Design the body of a 200 mm hand chuck, 3,000 a year. Heights run from the mounting face.

- Back plate: spigot 165, 4.5 long; three M10 on 180, the first at 30°.
- Scroll ring: bore 94 H6, outside 149, front crest running at 56.
- Two pinions at 0° and 180°, axis at 27.5: journal 35.94 out to radius 98, pilot 15.94 in to radius 35.5.
- A pin holds each: M8 head, 5.8 shank, from 1 to 48 high, 90 out and 14 aside.
- Four jaws at 45° to the pinions: 22 wide, teeth down to 52. Side grooves from 60.98 to 75.02 leave an 11.96 waist. Their teeth are staggered, so each jaw belongs in its own slot: one to four dots mark jaws 1 to 4, at 225°, 315°, 45° and 135°, and the slots need the same.
- Cover: 163.5 across, spigot 152 from height 7; it seats at 15 with three M5 on 82, in line with the M10s.
- Oiler: 6 mm press-in, in front.

Bar of 64 passes through. Each jaw grips with 9.25 kN at height 92.5. Expect chips and coolant.

The cavity, hub and bore suit a sand casting in GJL-300, opened to the back so that the recess, hub and floor can be finished in one chucking. The hub is 93.96 h6, for 0.040 to 0.084 of play in the scroll, and the floor lies at 56.

The front is 75 high. Each slot has a 12 mm throat between ribs from 61 to 75, which fill the jaw's grooves with 0.04 of play. At the widest opening and full load the tipping jaw bends these ribs at about 35 MPa. This iron has a tensile strength of about 240 MPa in such a wall, 240 / 35 = 7 times as much, so the ribs hold. Below them the slot is 23.2 wide, 0.6 more than the jaw on each side, so that a grinding wheel can run out.

Both seats of a pinion are bored in line from the rim. The pilot's hole stops at radius 34.5, which leaves 2 mm to the 65 bore. The oil way breaks out along the hub, so that one drilling feeds the spiral, the scroll's bore and one pilot.

The model, in CadQuery:

```python
"""Body."""

import cadquery as cq
from math import radians, tan

RIM_CHAMFER, CHAMFER, BREAK, FILLET = 1.5, 1, 0.5, 0.5
TAP_DRILL, TAP_RUNOUT = {5: 4.2, 8: 6.8, 10: 8.5}, 5
BODY_D, BORE_D = 200, 65
BODY_H = 75
RECESS_D = 165
MOUNT_D, MOUNT_CIRCLE, MOUNT_SINK = 10, 180, 11.4  # plain chuck 200: 3 x M10
MOUNT_DEPTH = 20
MOUNT_ANGLES = (30, 150, 270)  # the cover screws lie on the same three lines
SLOT_ANGLES = (225, 315, 45, 135)  # of jaws 1 to 4
HUB_D, HUB_Z, HUB_PLAY = 94, 15, 0.04  # the scroll centres the work, so it runs closely on the hub
CAVITY_D, CAVITY_Z, FLOOR_Z = 153, 7.2, 56
THROAT, RIB_Z, RIB_EDGE = 12, 61, 0.8  # the guide ribs reach up to the face, and their tips guide the jaws sideways
UNDERCUT_W, UNDERCUT_Z = 23.2, 51.5  # room for a jaw's foot under the ribs
OILER_D = 6
OILER_SEAT = 7
OILER_R = 45.5
OIL_WAY = 4
DOT_R = 1
DOT_PITCH = 4
SLOT_DOT = (80, 17)
PINION_Z = 27.5
PILOT_D = 16
PILOT_HOLE_X = 34.5
TOE_X = 54
JOURNAL_D = 36
SEAT_SINK = 2.5  # depth of the lead-in to its seat
PIN_X = 90
PIN_Y = 14
PIN_SINK = 10
PIN_THREAD = 8
PIN_HOLE, PIN_HOLE_DEPTH, PIN_TAP_DEPTH = 6, 47.8, 15  # the pin clamps nothing: screwed tight onto the hole's end, it is locked
SCREW_CIRCLE = 82
SCREW_D = 5
SCREW_DEPTH = 13


def turned(*points):
    """Revolves an outline in the XZ plane."""
    return cq.Workplane("XZ").polyline(points).close().revolve(360, (0, 0, 0), (0, 1, 0))


def drill_point(d):
    return d / 2 * tan(radians(20))


def drilled(d, depth):
    """A blind hole along +z."""
    return turned((0, 0), (d / 2, 0), (d / 2, depth), (0, depth + drill_point(d)))


def tapped(d, depth, sink):
    """A countersunk blind thread along +z, with the drilled hole beyond it."""
    core, end = TAP_DRILL[d], depth + TAP_RUNOUT
    return turned((0, 0), (sink / 2, 0), (d / 2, (sink - d) / 2), (d / 2, depth), (core / 2, depth), (core / 2, end), (0, end + drill_point(core)))


def dots(number, x, y):
    """Where the dots of a jaw or slot lie, in a row along it."""
    return [(x + k * DOT_PITCH, y) for k in range(number)]


r, recess, wall, hub, bore = BODY_D / 2, RECESS_D / 2, CAVITY_D / 2, (HUB_D - HUB_PLAY) / 2, BORE_D / 2
under, tip = UNDERCUT_W / 2, THROAT / 2
body = turned((recess + CHAMFER, 0), (r - RIM_CHAMFER, 0), (r, RIM_CHAMFER), (r, BODY_H - RIM_CHAMFER), (r - RIM_CHAMFER, BODY_H),
              (bore + CHAMFER, BODY_H), (bore, BODY_H - CHAMFER), (bore, HUB_Z), (hub - CHAMFER, HUB_Z), (hub, HUB_Z + CHAMFER),
              (hub, FLOOR_Z), (wall, FLOOR_Z), (wall, CAVITY_Z), (recess, CAVITY_Z), (recess, CHAMFER))

# Jaw slots, with a guide rib on each wall
slot = (
    cq.Workplane("YZ")
    .moveTo(0, UNDERCUT_Z)
    .lineTo(under, UNDERCUT_Z)
    .lineTo(under, RIB_Z - FILLET)
    .tangentArcPoint((-FILLET, FILLET))
    .lineTo(tip + RIB_EDGE, RIB_Z)
    .lineTo(tip, RIB_Z + RIB_EDGE)
    .lineTo(tip, BODY_H - RIB_EDGE)
    .lineTo(tip + RIB_EDGE, BODY_H)
    .lineTo(0, BODY_H)
    .mirrorY()
    .extrude(BODY_D, both=True)
)
for angle in SLOT_ANGLES[:2]:
    body = body.cut(slot.rotate((0, 0, 0), (0, 0, 1), angle))
dot = turned((0, -DOT_R), (DOT_R, 0), (0, 0)).val()
for number, angle in enumerate(SLOT_ANGLES, 1):
    row = (
        cq.Workplane("XY", origin=(0, 0, BODY_H))
        .pushPoints(dots(number, *SLOT_DOT))
        .eachpoint(lambda loc: dot.moved(loc), True)
    )
    body = body.cut(row.rotate((0, 0, 0), (0, 0, 1), angle))

# Pinion seats, and the holes of their retaining pins
seat = (
    turned((0, 0), (JOURNAL_D / 2 + SEAT_SINK, 0), (JOURNAL_D / 2, SEAT_SINK), (JOURNAL_D / 2, r - TOE_X),
           (PILOT_D / 2, r - TOE_X), (PILOT_D / 2, r - PILOT_HOLE_X), (0, r - PILOT_HOLE_X))
    .rotate((0, 0, 0), (0, 1, 0), -90)
    .translate((r, 0, PINION_Z))
)
pin_thread = tapped(PIN_THREAD, PIN_TAP_DEPTH, PIN_SINK).translate((PIN_X, PIN_Y, 0))
pin_hole = drilled(PIN_HOLE, PIN_HOLE_DEPTH).translate((PIN_X, PIN_Y, 0))
for angle in (0, 180):
    for tool in (seat, pin_thread, pin_hole):
        body = body.cut(tool.rotate((0, 0, 0), (0, 0, 1), angle))

# Threads for the back plate and the cover
mount = tapped(MOUNT_D, MOUNT_DEPTH, MOUNT_SINK).translate((MOUNT_CIRCLE / 2, 0, 0))
screw = tapped(SCREW_D, SCREW_DEPTH, SCREW_D + 2 * BREAK).translate((SCREW_CIRCLE / 2, 0, HUB_Z))
for angle in MOUNT_ANGLES:
    for tool in (mount, screw):
        body = body.cut(tool.rotate((0, 0, 0), (0, 0, 1), angle))

# The oil way runs down the hub as an open groove, past the spiral and the scroll's bore, to a pilot and the bevel teeth
body = (
    body.copyWorkplane(cq.Workplane("XY", origin=(0, 0, BODY_H)))
    .pushPoints([(OILER_R, 0)])
    .cboreHole(OIL_WAY, OILER_D, OILER_SEAT, BODY_H - PINION_Z - PILOT_D / 4)
)

result = body
```
